- Needed: 5,000 a year of the outer layer of a hip belt's right front wing, which closes over the left wing on the abdomen.
- Positions count from the belt's lower edge at mid-back: girth forward, height up. The middle of the front is at girth 477.
- The rear edge butts a 2 mm stretch panel at girth 293, from height 74 to 194. Strips 30 mm wide are sewn over this seam, outside and inside, and reach 15 mm onto the wing.
- A 0.5 mm lining lies behind it. A closure patch 96 wide and 116 high, with corners of 28 mm radius, is stitched through both, centred on the middle of the front at height 155.
- The hooked end of an elastic band, with a patch of 44 × 33 mm, must fasten anywhere on its outer face, and pulls 20 N.
- Edge binding covers 7.5 mm.
- Belt tension reaches 120 N. The thigh comes up under the lower edge in a squat.
- Sweat and hand washing.

Since the band may land anywhere, the whole outer face has to hold hooks. A loop-faced nylon laminate does that without a separate loop patch. At 1.5 mm, with the 0.5 mm lining, it makes up the 2 mm of the panel it butts.

The wing runs 60 mm past the middle of the front. The closure patch reaches 48 mm, and the binding takes 7.5 mm, which leaves 4.5 mm between them. The end is 150 mm high, so the 116 mm patch clears the binding by 9.5 mm above and below. The gap is least at the two corners of the wing's end: there the centres of the 55 mm and 28 mm radii lie 15 mm apart along the belt and 10 mm in height, so 18 mm in all, which leaves 55 − 7.5 − 28 − 18 = 1.5 mm.

The lower edge rises from height 74 at the seam to just over 100 where the thigh comes up, then falls to 80 in front. Corners of 55 mm radius keep the end from lifting and let the binding run round it. The outline is die-cut.

The model, in CadQuery:

```python
"""Wing right."""

import math
import cadquery as cq

BELT_Z, BELT_Y, BELT_LEAN = 436, -121, 5  # its lower edge at the back; it narrows upward
WING_FACE = 1.5
PLAN_H = 40  # the height at which the plan holds
BELT_PLAN = ((48, 24, 55), (52, 24, 55), (9, 16, 40), (35, 26, 42), (24, 25, 70), (36, 65, 85))  # flat, turn, radius
BELT_TOP = ((0, 220), (45, 218), (98, 207), (151, 195), (232, 190), (293, 194), (370, 214), (455, 230))
BELT_BOTTOM = ((0, 0), (45, -2), (98, -8), (151, 0), (190, 14), (232, 38), (293, 74), (378, 102), (455, 80))
OVERLAP, WING_END_R = 60, 55  # each wing past the middle
GUIDE_S = 293
REACH = 500  # beyond the pattern on every side of a bend


def sin(angle):
    return math.sin(math.radians(angle))


def cos(angle):
    return math.cos(math.radians(angle))


def tan(angle):
    return math.tan(math.radians(angle))


def pos(x=0, y=0, z=0):
    return cq.Location(cq.Vector(x, y, z))


def rot_x(angle):
    return cq.Location(cq.Vector(0, 0, 0), cq.Vector(1, 0, 0), angle)


def rot_z(angle):
    return cq.Location(cq.Vector(0, 0, 0), cq.Vector(0, 0, 1), angle)


def position(place):
    return cq.Vector(*place.toTuple()[0])


def facet(point, yaw, lean):
    """A place on the wearer that faces yaw from straight back toward his right, and leans in at the top."""
    return pos(*point) * rot_z(yaw) * rot_x(90 - lean)


def walked(plan, start):
    """The middle of each flat of a plan that starts at the back and goes round the right side to the front: x, y, yaw, girth."""
    x, y, yaw, girth, middles = 0, start, 0, 0, []
    for flat, turn, radius in plan:
        half = flat / 2 * bool(middles)
        middles.append((x + half * cos(yaw), y + half * sin(yaw), yaw, girth + half))
        x += flat * cos(yaw) + radius * (sin(yaw + turn) - sin(yaw))
        y += flat * sin(yaw) + radius * (cos(yaw) - cos(yaw + turn))
        yaw, girth = yaw + turn, girth + flat + radius * math.radians(turn)
    return [*middles, (0, y, yaw, girth + x)]


BACK = facet((0, BELT_Y, BELT_Z), 0, BELT_LEAN)
_, PLAN_Y, PLAN_Z = position(BACK * pos(0, PLAN_H)).toTuple()
BELT_FLATS = walked(BELT_PLAN, PLAN_Y)
FACETS = [facet((x, y, PLAN_Z), yaw, BELT_LEAN) * pos(0, -PLAN_H) for x, y, yaw, _ in BELT_FLATS]
HALF_GIRTH = BELT_FLATS[-1][3]

# The belt is walked out round the hips: it runs on until it can bend into the plane of each next facet
BELT_PANELS = [pos()]  # the place of each facet in the pattern
lie, end = pos(), rot_z(-90)
for place, (_, _, radius) in zip(FACETS[1:], BELT_PLAN):
    plane = cq.Plane((BACK * lie * end).inverse * place)
    out = plane.zDir * math.copysign(1, plane.zDir.z)
    skew = math.degrees(math.atan(-out.x / out.y))
    angle = math.degrees(math.atan2(-out.y / cos(skew), out.z))
    end = end * pos(0, plane.origin.dot(out) / out.y - radius * tan(abs(angle) / 2) / cos(skew))

    line, before = end * rot_z(skew), lie
    up, arc = math.copysign(radius, angle), radius * math.radians(abs(angle))
    lie = before * line * pos(0, 0, up) * rot_x(math.degrees(arc / up)) * pos(0, -arc, -up) * line.inverse
    end = end * pos(0, arc / cos(skew))
    BELT_PANELS.append((BACK * lie).inverse * place)


def girth(s, h):
    """The place in a pattern that lies s round the hips from the spine, at height h."""
    panel, flat = min(zip(BELT_PANELS, BELT_FLATS), key=lambda pair: abs(pair[1][3] - s))
    return position(panel * pos(s - flat[3], h))


def polygon_face(points):
    return cq.Face.makeFromWires(cq.Wire.makePolygon(points, close=True))


def belt_half():
    """The right half of the belt in the flat, from the spine to the round end of its wing."""
    top, bottom = ([girth(s, h) for s, h in edge] for edge in (BELT_TOP, BELT_BOTTOM))
    corners = [girth(HALF_GIRTH + OVERLAP, edge[-1][1]) for edge in (BELT_TOP, BELT_BOTTOM)]
    tangents = [cq.Vector(1, 0, 0), cq.Plane(BELT_PANELS[-1]).xDir]
    half = cq.Face.makeFromWires(cq.Wire.assembleEdges([
        cq.Edge.makeSpline(top, tangents),
        cq.Edge.makeLine(top[-1], corners[0]),
        cq.Edge.makeLine(corners[0], corners[1]),
        cq.Edge.makeLine(corners[1], bottom[-1]),
        cq.Edge.makeSpline(bottom, tangents),
        cq.Edge.makeLine(bottom[0], top[0]),
    ]))
    ends = [min(half.Vertices(), key=lambda v: (v.Center() - corner).Length) for corner in corners]
    return half.fillet2D(WING_END_R, ends)


def belt_part(start, end):
    """The belt's pattern between two girths."""
    zone = polygon_face([girth(s, h) for s, h in ((start, -50), (end, -50), (end, 300), (start, 300))])
    return belt_half().intersect(zone).Faces()[0]


pattern = belt_part(GUIDE_S, HALF_GIRTH + 2 * OVERLAP)
low = -WING_FACE
thick = WING_FACE


def zone(start, end):
    """The part of the pattern between two distances past the line of the front bend."""
    corners = ((-REACH, start), (REACH, start), (REACH, end), (-REACH, end))
    return pattern.intersect(polygon_face([cq.Vector(x, y, 0) for x, y in corners]).moved(line)).Faces()[0]


def panel(face, lie):
    """A part of the pattern that stays flat."""
    return cq.Solid.extrudeLinear(face, cq.Vector(0, 0, thick)).moved(lie * pos(0, 0, low))


def curled(face):
    """A part of a pattern that lies in a bend: a tube's wall, cut square to its surface."""
    middle = arc / 2
    inner, outer = sorted(abs(up - level) for level in (low, low + thick))
    steps = 12
    curves = [
        sorted(edge.moved(line.inverse).positions([k / steps for k in range(steps + 1)]), key=lambda p: p.y)
        for edge in face.Edges() if edge.geomType() == "BSPLINE"
    ]

    def seen_from_axis(depth):
        there, back = (
            [cq.Vector(p.x, depth * math.tan((p.y - middle) / radius), -math.copysign(depth, up)) for p in curve]
            for curve in curves
        )
        back.reverse()
        parameters = [float(k) for k in range(steps + 1)]
        return cq.Wire.assembleEdges([
            cq.Edge.makeSpline(there, parameters=parameters),
            cq.Edge.makeLine(there[-1], back[0]),
            cq.Edge.makeSpline(back, parameters=parameters),
            cq.Edge.makeLine(back[-1], there[0]),
        ])

    outline = cq.Solid.makeLoft([seen_from_axis(depth) for depth in (inner / 2, outer * 1.1)], True)
    wall = (
        cq.Workplane(cq.Plane((-REACH, 0, 0), xDir=(0, 0, up), normal=(1, 0, 0)))
        .circle(outer)
        .circle(inner)
        .extrude(2 * REACH)
        .intersect(cq.Workplane(obj=outline))
    )
    return wall.solids().val().moved(before * line * pos(0, 0, up) * rot_x(math.degrees(middle / up)))


result = (
    cq.Workplane(obj=panel(zone(-REACH, 0), before))
    .union(cq.Workplane(obj=curled(zone(0, arc))))
    .union(cq.Workplane(obj=panel(zone(arc, REACH), lie)))
)
```
